Link the shoulder of a small robot arm to its elbow, 80 mm away. Datum: shoulder axis, y = 0 at the turret's middle.

| Joint | Motor hub face | Idle disc face |
|---|---|---|
| Shoulder | y = −33.45 | y = 27 |
| Elbow | y = −28 | y = 17.5 |

The link embraces both joints from outside. Motor hubs have two 3.34 mm dowels, 1.7 mm high, 15 mm apart crosswise, each with a screw. Idle discs take 2.3 mm screws on a 15 mm circle. Centre screws must stay reachable through an 8 mm opening.

The turret's corner passes 46 mm from the shoulder axis, within y = ±20.6; the forearm's tail passes 15.2 mm from the elbow axis, between y = −17.3 and 11.1. Torque reaches 0.6 N m at the shoulder and 0.25 at the elbow, through the motor side only. The base servo under the turret also twists the upright link with up to 0.6 N m, through both sides. Leads are anchored to the rear side with a cable tie. Every gram loads the shoulder motor. 4,000 a year.

Two forks of different width, back to back, would need several folded pieces in metal. In ABS they are one light moulding, parted through the middle of the cheeks, with two slides for the side holes.

The only room for a bridge is between the two sweeps. Two 2 mm webs span 50 to 58.5 mm from the shoulder. Haunches come down to 48.7, still clear of the turret at 46. They thicken the steps between wide and narrow cheeks to 3.3 mm: the shoulder motor twists the step on its side with up to 600 N mm, and the base motor, through cheeks 62.5 mm apart, adds 600 / 62.5 × 50 = 480. Both at stall make 1080 / (0.3 × 20.5 × 3.3²) = 16 MPa of shear, where ABS yields at about 23 and a bare 2 mm web would see over 40. The space between the webs is cored from both sides to a 1.5 mm rib, giving a stiff section without thick plastic. Small gussets support the cheeks' roots; they reach into both sweeps' radii, but stand at least 2.4 mm to the side of the turret and the forearm.

Cheeks are 20.5 mm wide and 2 mm thick, with paired slots that save weight and leave bars for the cable tie. At the lower slots' upper ends, 40 mm from the shoulder, the driven cheek sees about (600 + 600 / 62.5 × 40) × 10.25 / 930 = 11 MPa with both motors at stall. Its dowel holes are one round and one slotted radially, so both dowels carry torque even if their spacing varies.

CAD program (build123d, mm):

```python
"""Upper arm."""

import math
from functools import cache
from build123d import *

WALL = 2
DRAFT = 0.5
SLOPE = math.tan(math.radians(DRAFT))
SEAT = 0.05  # room between a drafted wall and what seats on it
EDGE_R = 0.5
ROOT_R, CORNER_R = 0.8, 1  # where loaded walls meet: round a pocket's floor, and up its corners
FORK_CLEAR = 2.4
WASHER_T = 0.5
PIVOT_PCD, PIVOT_BORE = 15, 8
HORN_TOP = 15
DOWEL_D = 3.3
DOWEL_SLOT = DOWEL_D + 0.4  # the second dowel's hole is this long toward the first
IDLE_HEIGHT = 6
TURRET_WIDTH = 41
SHOULDER_TAB_Y = -TURRET_WIDTH / 2 + WALL + SEAT
UPPER_LENGTH, CHEEK_WIDTH = 80, 20.5
LOWER_NEAR_Y, LOWER_FAR_Y = SHOULDER_TAB_Y - HORN_TOP, TURRET_WIDTH / 2 + WASHER_T + IDLE_HEIGHT
FORK_NEAR_Y, FORK_GAP = -28, 45.5
FORK_FAR_Y = FORK_NEAR_Y + FORK_GAP
WEB_ZS, STEP_R = (50, 56.5), 3.5
HAUNCH, HAUNCH_RUN = 1.3, 4  # under each step, which the base servo twists
GUSSET, RIB_T = (4, 7), 1.5
SLOT_X, SLOT_WIDTH, LOWER_SLOT, UPPER_SLOT = 5.5, 4, (10, 42), (60, 76)


def around(radius, count, start=0):
    turns = [math.radians(start + 360 * k / count) for k in range(count)]
    return [(radius * math.cos(t), radius * math.sin(t)) for t in turns]


@cache
def tub(centre, length, width, radius, z0, z1, true_at, plane=Plane.XY, floor_r=0):
    """A drafted block from z0 to z1 that widens upward, and is length x width at the height true_at."""
    less = (true_at - z0) * SLOPE
    with BuildPart() as block:
        with BuildSketch(plane.offset(z0)):
            with Locations(centre):
                RectangleRounded(length - 2 * less, width - 2 * less, radius - less)
        extrude(amount=z1 - z0, taper=-DRAFT)
        if floor_r:
            fillet(edges().group_by(Axis(plane.origin, plane.z_dir))[0], floor_r)
    return block.part


@cache
def dowel_holes(turn=0, wider=0):
    """A round hole locates a hub's first dowel; a radial slot grips the second by its flanks and takes up the scatter of their distance"""
    first, second = around(PIVOT_PCD / 2, 2, turn)
    with BuildSketch() as holes:
        with Locations(first):
            Circle((DOWEL_D + wider) / 2)
        with Locations(second):
            SlotOverall(DOWEL_SLOT + wider, DOWEL_D + wider, rotation=turn)
    return holes.sketch


@cache
def pivot_holes(turn=0, driven=False, wider=0):
    """The centre hole and four screw holes of every cheek; in a driven cheek the two that are used take the hub's dowels."""
    with BuildSketch() as holes:
        Circle(PIVOT_BORE / 2)
        with Locations(*around(PIVOT_PCD / 2, 4, turn)):
            Circle(FORK_CLEAR / 2)
        if driven:
            add(dowel_holes(turn, wider))
    return holes.sketch


@cache
def upper_arm_blank():
    """Two forks back to back, drafted both ways from x = 0, before their ends are rounded and pierced."""
    low, high = -CHEEK_WIDTH, UPPER_LENGTH + CHEEK_WIDTH
    centre = (FORK_NEAR_Y + FORK_GAP / 2, (WEB_ZS[0] + WALL + WEB_ZS[1]) / 2)
    pocket = tub(centre, FORK_GAP, WEB_ZS[1] - WEB_ZS[0] - WALL, CORNER_R, RIB_T / 2, CHEEK_WIDTH, RIB_T / 2, Plane.YZ, ROOT_R)
    with BuildPart() as blank:
        with BuildSketch(Plane.YZ) as section:
            with Locations((LOWER_NEAR_Y - WALL, low)):
                Rectangle(LOWER_FAR_Y - LOWER_NEAR_Y + 2 * WALL, WEB_ZS[0] + WALL - low, align=Align.MIN)
            fillet(vertices().group_by(Axis.Y)[-1], STEP_R)
            with BuildSketch(mode=Mode.SUBTRACT):
                under = WEB_ZS[0] - HAUNCH
                Polygon(
                    (LOWER_NEAR_Y, low), (LOWER_FAR_Y, low), (LOWER_FAR_Y, under), (FORK_FAR_Y, under), (FORK_FAR_Y - HAUNCH_RUN, WEB_ZS[0]),
                    (FORK_NEAR_Y + HAUNCH_RUN, WEB_ZS[0]), (FORK_NEAR_Y, under), (LOWER_NEAR_Y, under), align=None,
                )
                fillet([v for v in vertices() if v.Y > 0], STEP_R - WALL)
            for y in (FORK_NEAR_Y - WALL, FORK_FAR_Y):
                with Locations((y, WEB_ZS[0] + WALL / 2)):
                    Rectangle(WALL, high - WEB_ZS[0], align=Align.MIN)
            with Locations((FORK_NEAR_Y, WEB_ZS[1])):
                Rectangle(FORK_GAP, WALL, align=Align.MIN)
            fillet([v for v in vertices() if WEB_ZS[0] + 1 < v.Y < UPPER_LENGTH and FORK_NEAR_Y - WALL - 0.1 < v.X < FORK_FAR_Y + WALL + 0.1], 0.8)
        outline = section.sketch.face()
        for side in (1, -1):
            extrude(Face(outline.outer_wire()), amount=CHEEK_WIDTH / 2, dir=(side, 0, 0), taper=DRAFT)
        # The pocket between the webs is cored from both sides, down to a middle rib with rounded roots.
        add([pocket, pocket.mirror(Plane.YZ)], mode=Mode.SUBTRACT)
    return blank.part


def upper_arm_openings(driven):
    with BuildSketch() as openings:
        with Locations((0, 0), (0, UPPER_LENGTH)):
            add(pivot_holes(driven=driven))
        for z0, z1 in (LOWER_SLOT, UPPER_SLOT):
            with Locations((-SLOT_X, (z0 + z1) / 2), (SLOT_X, (z0 + z1) / 2)):
                SlotOverall(z1 - z0, SLOT_WIDTH, rotation=90)
    return openings.sketch


blank, near, far = upper_arm_blank(), upper_arm_openings(True), upper_arm_openings(False)
top = WEB_ZS[1] + WALL
with BuildPart() as arm:
    add(blank)
    with BuildSketch(Plane.XZ):
        with Locations((0, UPPER_LENGTH / 2)):
            SlotCenterToCenter(UPPER_LENGTH, CHEEK_WIDTH, rotation=90)
    extrude(amount=UPPER_LENGTH, both=True, mode=Mode.INTERSECT)
    outer_faces = (LOWER_NEAR_Y - WALL, LOWER_FAR_Y + WALL)
    fillet([e for e in edges() if e.center().Z < 0 and abs(e.center().X) > 1 and any(abs(e.center().Y - y) < 0.2 for y in outer_faces)], EDGE_R)
    for openings, side in ((near, 1), (far, -1)):
        with BuildSketch(Plane.XZ):
            add(openings)
        extrude(amount=side * UPPER_LENGTH, mode=Mode.SUBTRACT)
    with BuildSketch(Plane.YZ):
        for y, z, inward, away in ((FORK_NEAR_Y, top, 1, 1), (FORK_FAR_Y, top, -1, 1), (LOWER_NEAR_Y, WEB_ZS[0] - HAUNCH, 1, -1), (LOWER_FAR_Y, WEB_ZS[0] - HAUNCH, -1, -1)):
            corners = [(y - inward * 0.4, z + away * GUSSET[1]), (y - inward * 0.4, z - away * 0.4), (y + inward * GUSSET[0], z - away * 0.4)]
            Polygon(*corners[:: inward * away], align=None)
    extrude(amount=RIB_T / 2, both=True)

result = arm.part
```
